- The moving seal of a tiny three-way air valve: it shuts either the supply seat below or the exhaust seat above.
- Datum: the supply seat, 0.4 mm bore and 0.5 mm outside. The exhaust seat, 0.5 and 0.6 mm, is 1.62 mm higher. Travel is 0.12 mm.
- It moves in a 2.6 mm bore.
- A stainless stem, 0.3 mm thick, pushes it down with 0.34 N. The stem's head, 0.65 mm wide and 0.15 thick, must stay fixed in the poppet, its upper side 0.75 mm above the supply seat.
- A spring lifts it with 0.05 N. It is 1.66 mm wide inside and 1.9 outside, and its top end stands 0.9 mm above the supply seat.
- Filtered air at up to 7 bar, 0 to 45 °C, three cycles a second.
- Yearly need: 200,000.

Two hard seats and a very small force call for a soft face on both sides, so the poppet is nitrile. It is moulded straight over the stem's head. That fixes the two together without glue, and leaves 0.6 mm of rubber between the head and the supply seat.

The seats are 1.62 mm apart and the travel is 0.12 mm, so the poppet is 1.5 mm thick. A rim 2.4 mm wide and 0.6 mm thick guides it in the 2.6 mm bore and gives the spring its shoulder at 0.9 mm. Below the rim the body is 1.5 mm wide, to stand inside the coil.

The mould parts at half the rim's height, which keeps flash off both sealing faces.

On the supply seat, 0.34 N less 0.05 N of spring and about 0.09 N of air at 7 bar leaves 0.2 N to seal with.

The part in build123d (millimetres):

```python
"""Poppet. The supply seat lies at Z = 7.3, the exhaust seat above it. The push on its stem holds the poppet on the supply seat; once that push ends, the spring under the rim carries poppet and stem up to the exhaust seat."""

from build123d import *

CUT = Mode.SUBTRACT
PILOT_Z = (0.7, 11.8)
SEAT_Z = 7.3
POPPET_D = 2.4
POPPET_T = 1.5
POPPET_RIM = 0.6
STEM_D = 0.3
STEM_HEAD = (0.65, 0.15)
STEM_SOCKET = 1
STEM_Z = (SEAT_Z + POPPET_T / 2, PILOT_Z[1] + STEM_SOCKET)


def turned(profile):
    """A solid of revolution about Z from (radius, height) corners."""
    with BuildPart() as solid:
        with BuildSketch(Plane.XZ):
            Polygon(*profile, align=None)
        revolve(axis=Axis.Z)
    return solid.part


def make_poppet_stem():
    (head, high), (low, top) = STEM_HEAD, STEM_Z
    return turned([(0, low - high), (head / 2, low - high), (head / 2, low), (STEM_D / 2, low), (STEM_D / 2, top), (0, top)])


rim, top = POPPET_D / 2, SEAT_Z + POPPET_T
with BuildPart() as poppet:
    add(turned([(0, SEAT_Z), (0.75, SEAT_Z), (0.78, top - POPPET_RIM), (rim, top - POPPET_RIM), (rim, top), (0, top)]))
    add(make_poppet_stem(), mode=CUT)

result = poppet.part
```
